A camera head turns under its base on a horizontal arm with screws and leads in it. This cover keeps rain and spray off the arm from below and from the sides.

Datum: the pan axis (x = 0) and the underside of a flat cloth panel that lies over the arm. Depths are counted down from it.
- Arm: 64 mm wide. It starts at an upright post at x = -201, where it is 50.5 mm deep, and rises to 29.5 mm deep at x = -40. It ends in a round hub of 32 mm radius about the pan axis, whose underside slopes up at 20° from x = -12, to 13.5 mm deep at its tip.
- The post has its own cover, with its face at x = -198.
- The sleeve joins the cloth panel all along its upper edge.
- A lens swings past from x = 40 on; nothing may reach there. If it runs past its range into its end stop, it swings on under the hub's slope, with the head rolled by anything up to 60° either way.
- It must be silent, light and harmless if the lens brushes it.
- Ten a year.

A hard shell could rattle and would mark a lens that touched it, so this is coated fabric about 1 mm thick, shaped and sewn. Ten a year need only a pattern and a form to work over.

It is a trough, open at the top where the panel closes it and open at the post's end. Its section is nearly square, so it follows the arm without much spare cloth. At the post it is 80 mm wide and 62.5 mm deep, which leaves 7 mm at the sides and 11 mm underneath. Toward the hub the underside rises with the arm to about 37 mm deep, and the width grows to about 94 mm.

The free end is rounded in plan over its last 44 mm, following the hub, and stops at x = 38, short of the lens in its working range. A lens that runs on into its end stop with the head level pushes the cloth under the hub up by some 6 mm, and the hub itself stays about 14 mm clear. With the head rolled by some 20°, a corner of the lens hood comes uppermost and presses the cloth some 20 mm up, against the hub. The cloth gives, but the hood then passes the hub by only about 2 mm, which this cloth and that of the lens's own cover fill. Look at both for chafing after such a run.

The model, in build123d:

```python
"""Beam sleeve. x and y count from the pan axis; z points up, and the cloth panel's underside lies at z = 256.5 (SLEEVE_Z)."""

import math
from bisect import bisect
from functools import cache
from itertools import accumulate
from build123d import *

X, Y, Z = Vector(1, 0, 0), Vector(0, 1, 0), Vector(0, 0, 1)
LID = 1.5
TUBE = 40
BOTTOM_Z = -180
PLATE_T = 6
PLATE_Z = BOTTOM_Z - TUBE / 2
BASE_TOP = PLATE_Z - PLATE_T
BASE_PAD = 12
MOTOR_D = 86
MOTOR_L = 66
STOP_RIM_D = 70
HEAD_Z = -545
PAN_FACE = BASE_TOP - BASE_PAD - MOTOR_L - HEAD_Z
ROLL_FACE = -135
TILT_FACE = 42
ARM_TOP = 253
POST_X = ROLL_FACE - MOTOR_L
YOKE_T = 18
LENS_TO = 229
CHEEK_Y = 54
CHEEK_HUB = 18
CHEEK_D = STOP_RIM_D
CLOTH = 1
PAD_T = 2
BASE_SEAM = -203
FOLD_FROM, FOLD_TO, FOLD_H, FOLD_PITCH, FOLD_SWAY = -130, 90, 3.5, 21, 0.1  # the base cover hangs in level folds
BASE_COVER = [(x, -w, w, low, high, n, BASE_SEAM) for x, w, low, high, n in (
    (-198, 28, -211, -157, (7, 3)), (-178, 31, -213, -157, (6.5, 3)), (-150, 44, -221, -151, (3.8, 3)), (-126, 59, -238, -149, (2.6, 3)),
    (-102, 72, -262, -147, (2.1, 3.5)), (-74, 78, -279, -139, (1.9, 5)), (-30, 80, -282, -127, (1.8, 6)), (15, 80, -282, -137, (1.8, 6)),
    (60, 80, -282, -151, (2, 6)), (100, 80, -282, -154, (2.2, 6)), (134, 77, -280, -153, (2.4, 6)), (164, 58, -252, -154, (3, 4)),
    (194, 37, -223, -157, (5.5, 3)), (222, 29, -211, -157, (7, 3)))]
SLEEVE_X, SLEEVE_Z = POST_X + PAD_T, ARM_TOP + LID + PAD_T
BEAM_SLEEVE = [(x, -w, w, low, SLEEVE_Z + 10, 4.5, SLEEVE_Z) for x, w, low in (
    (SLEEVE_X + CLOTH, 40, 194), (-150, 41, 198), (-90, 42, 210), (-40, 45, 218), (38, 47, 220))]
POST_SLEEVE = [(z, right, left, -10, deep, n, 0) for z, right, left, deep, n in (
    (-139, 6, 66, 22, 2.5), (-102, 2, 67, 27, 2.5), (-65, -22, 58, 34, 3), (-25, -44, 49, 42, 4), (10, -48, 48, 43, 4),
    (70, -44, 44, 42, 4), (140, -41, 41, 42, 4), (220, -39, 39, 41, 4.5), (262, -39, 39, 41, 4.5))]
YOKE_PANEL_X = ROLL_FACE + YOKE_T + PAD_T
YOKE_COVER = [(-184, -116, 133, -70, 115, (5.5, 7)), (-150, -119, 141, -71, 121, (5.5, 7)), (YOKE_PANEL_X, -121, 145, -72, 124, (5.5, 7))]
MOTOR_PANEL_Y = TILT_FACE + 5
MOTOR_COVER = [(x, -top, -low, -10, out - MOTOR_PANEL_Y, n, 0) for x, low, top, out, n in (
    (YOKE_PANEL_X + CLOTH, -66, 90, 144, 3.2), (-50, -86, 117, 148, 2.3), (20, -100, 124, 158, 1.8), (85, -100, 116, 169, 1.6),
    (210, -92, 104, 163, 1.6))]
CAMERA_COVER = [(x, -top, -low, -w, w, n, 0) for x, low, top, w, n in (
    (-187, -76, 80, 63, 6), (-130, -90, 108, 64, 5), (-50, -114, 126, 65, 7), (35, -123, 129, 65, 6), (125, -106, 110, 65, 4),
    (185, -68, 76, 66, 4.5), (LENS_TO + 2, -50, 64, 69, 6))]
COLLAR_OUT = 4


def folded(p, half):
    """A point of the base cover, moved out by the folds in its sides."""
    along = min(max((p.X - FOLD_FROM) / (FOLD_TO - FOLD_FROM), 0), 1)
    pitch = FOLD_PITCH * (1 + FOLD_SWAY * math.sin(2 * math.pi * along))
    return p + Y * FOLD_H * (math.sin(math.pi * along) * math.sin(math.pi * (p.Z - BASE_SEAM) / pitch)) ** 2 * (p.Y / half) ** 3


def section(x, y0, y1, z0, z1, n, mid, slope, side, folds=False):
    """The outline across X at x: y0 to y1 wide at height mid, z0 to z1 high. n: 2 an ellipse, 3 full, 6 nearly square; (above, below) if they differ. Both halves lean in from mid by slope, the draft."""
    y, half, edges, count = (y0 + y1) / 2, (y1 - y0) / 2, [], 48 if folds else 12
    for high, power in zip((z1 - mid, z0 - mid), n if isinstance(n, tuple) else (n, n)):
        if abs(high) < 1e-6:
            edges.append(Edge.make_line((x, y1, mid), (x, y0, mid)))
            continue
        lean = min(slope * abs(high), 0.6 * half)
        turns = [k * math.pi / 400 for k in range(401)]
        rise = [abs(math.sin(t)) ** (2 / power) if 0 < k < 400 else 0 for k, t in enumerate(turns)]
        fine = [Vector(x, y + (half - lean * r) * math.copysign(abs(math.cos(t)) ** (2 / power), math.cos(t)), mid + high * r) for t, r in zip(turns, rise)]
        run = [0, *accumulate((b - a).length for a, b in zip(fine, fine[1:]))]
        spots = [(bisect(run, s := run[-1] * k / count) - 1, s) for k in range(1, count)]
        points = [fine[0], *(fine[i] + (fine[i + 1] - fine[i]) * ((s - run[i]) / (run[i + 1] - run[i])) for i, s in spots), fine[-1]]
        ways = [Vector(0, -lean, way * high).normalized() * (run[-1] / count) for way in (1, -1)]
        if folds:
            points[1:-1] = [folded(p, half) for p in points[1:-1]]
        edges.append(Edge.make_spline(points, ways, parameters=list(range(count + 1)), scale=False))
    return Wire([edges[side < 0], Edge.make_line((x, y0, mid), (x, y1, mid))] if side else edges)


def rounded(s, depth, how):
    """Rows that close the end s over depth: a "dome", a barrel about "y" or "z" (which narrows at its tip, for draft), or "flat" with an edge of that radius."""
    x, y0, y1, z0, z1, n, mid = s
    y, out = (y0 + y1) / 2, []
    for f in (0.12, 0.2, 0.3, 0.4, 0.5, 0.6, 0.7, 0.8, 0.87, 0.93, 0.97, 0.99, 1):
        fy, fz = {"dome": (f, f), "y": (1, f), "z": (f, 1 - (1 - f) ** 4 * 1.3), "flat": (1, 1)}[how]
        edge = abs(depth) * (1 - f) * (how == "flat")
        out.append((x + depth * (1 - math.sqrt(1 - f * f)), y + (y0 - y) * fy + edge, y + (y1 - y) * fy - edge, mid + (z0 - mid) * fz + edge, mid + (z1 - mid) * fz - edge, n, mid))
    return out


def even(rows):
    """Rows at even steps, on curves that pass through the given ones and never overshoot them: a loft through uneven sections bulges."""
    flat = [(*r[:5], *(r[5] if isinstance(r[5], tuple) else (r[5], r[5])), r[6]) for r in rows]
    steps = [math.hypot(b[0] - a[0], max(abs(v - u) for u, v in zip(a[1:5], b[1:5]))) for a, b in zip(flat, flat[1:])]
    rates = [[(v - u) / h for u, v in zip(a, b)] for a, b, h in zip(flat, flat[1:], steps)]
    slopes = [rates[0], *([2 * p * q / (p + q) if p * q > 0 else 0 for p, q in zip(a, b)] for a, b in zip(rates, rates[1:])), rates[-1]]
    out, count = [], 6 * min(max(round(sum(steps) / 66), 4), 8)
    for i in range(count):
        s, k = i * sum(steps) / (count - 1), 0
        while k < len(steps) - 1 and s > steps[k]:
            s, k = s - steps[k], k + 1
        t, h = s / steps[k], steps[k]
        r = [(1 + 2 * t) * (1 - t) ** 2 * a + t * (1 - t) ** 2 * h * p + t * t * (3 - 2 * t) * b + t * t * (t - 1) * h * q for a, b, p, q in zip(flat[k], flat[k + 1], slopes[k], slopes[k + 1])]
        out.append((*r[:5], (r[5], r[6]), r[7]))
    return out


def laid(rows, start, end):
    rows = [(*r[:5], r[5] if len(r) > 5 else 2.5, r[6] if len(r) > 6 else (r[3] + r[4]) / 2) for r in rows]
    for way, how in ((1, start), (-1, end)):
        if how:
            first, *rest = rows[::way]
            rows = (rounded(first, way * how[0], how[1]) + rest)[::way]
    return even(rows)


def inside(rows, wall, start, end):
    """The same rows a wall further in, square to the surface, and one more beyond each open end."""
    out = []
    for k, r in enumerate(rows):
        a, b = rows[max(k - 1, 0)], rows[min(k + 1, len(rows) - 1)]
        leans = [math.atan2((b[i] - a[i]) * (-1) ** i, b[0] - a[0]) for i in range(1, 5)]
        steepest, tip = math.sin(max(leans, key=abs)), bool(start) * (k == 0) - bool(end) * (k == len(rows) - 1)
        shift = wall * (tip or steepest * abs(steepest))
        out.append((r[0] + shift, *(r[i] - (-1) ** i * (wall - shift * math.sin(lean)) / math.cos(lean) for i, lean in enumerate(leans, 1)), *r[5:]))
    beyond = lambda a, b: [(*(2 * u - v for u, v in zip(a[:5], b[:5])), *a[5:])]
    return beyond(out[0], out[1]) * (not start) + out + beyond(out[-1], out[-2]) * (not end)


def body(rows, wall=0, start=None, end=None, side=0, draft=0, at=Plane.XY, folds=False):
    """A smooth solid along X through rows (x, y0, y1, z0, z1, n, mid); n and mid may be left off.
    start, end: (depth, "dome", "y", "z" or "flat") closes that end, round or with an edge radius; None leaves it open.
    With wall: the room inside. side: 1 or -1 gives only what lies above or below mid; a room then reaches a little past it. at: where X, Y and Z lie."""
    rows = laid(rows, start, end)
    if wall:
        rows = [(*r[:6], r[6] - side * wall / 4) for r in inside(rows, wall, start, end)]
    return Solid.make_loft([at * section(*r, math.tan(math.radians(draft)), side, folds) for r in rows])


HIGH = Align.MAX
MID = Align.CENTER
DOWN = (MID, MID, HIGH)


def spots(way, *points):
    """Places on a face that looks along way."""
    return [Location(Plane(point, z_dir=way)) for point in points]


CHEEK_AT = Location(Plane((0, CHEEK_Y + CHEEK_HUB, 0), x_dir=-X, z_dir=Y))
POST_PLANE = Plane((SLEEVE_X, 0, 0), x_dir=Z, z_dir=-X)
MOTOR_PLANE = Plane((0, MOTOR_PANEL_Y, 0), x_dir=X, z_dir=Y)
CAMERA_PLANE = Plane((0, 0, 0), x_dir=X, z_dir=Y)
NECK_D = MOTOR_D + 5
COVERS = {
    "Base cover top": (dict(rows=BASE_COVER, side=1, draft=1.5, folds=True), None),
    "Base cover bottom": (dict(rows=BASE_COVER, side=-1, draft=1.5, folds=True), (spots(-Z, (0, 0, HEAD_Z + PAN_FACE))[0], NECK_D, 12)),
    "Beam sleeve": (dict(rows=BEAM_SLEEVE, side=-1, end=(44, "z")), None),
    "Post sleeve": (dict(rows=POST_SLEEVE, side=1, start=(30, "dome"), end=(16, "flat"), at=POST_PLANE), None),
    "Yoke cover": (dict(rows=YOKE_COVER, start=(20, "flat")), (spots(-X, (YOKE_COVER[0][0] - COLLAR_OUT, 0, 0))[0], NECK_D, 12)),
    "Motor cover": (dict(rows=MOTOR_COVER, side=1, end=(90, "dome"), at=MOTOR_PLANE), None),
    "Camera cover left": (dict(rows=CAMERA_COVER, side=1, start=(16, "flat"), at=CAMERA_PLANE), (CHEEK_AT * Pos(0, 0, -1), CHEEK_D + 3, 14)),
    "Camera cover right": (dict(rows=CAMERA_COVER, side=-1, start=(16, "flat"), at=CAMERA_PLANE), None),
}


def cover_body(name, wall=0):
    """A cover's outside, or with wall the room in it."""
    loft_, collar = COVERS[name]
    with BuildPart() as solid:
        add(body(wall=wall, **loft_))
        if collar:
            at, d, height = collar
            with Locations(at * Pos(0, 0, 4 * wall)):
                Cylinder(d / 2 - wall, height + 6 * wall, align=DOWN)
    return solid.part


@cache
def cover(name):
    with BuildPart() as shell:
        add(cover_body(name))
        add(cover_body(name, CLOTH), mode=Mode.SUBTRACT)
    return shell.part


result = cover('Beam sleeve')
```
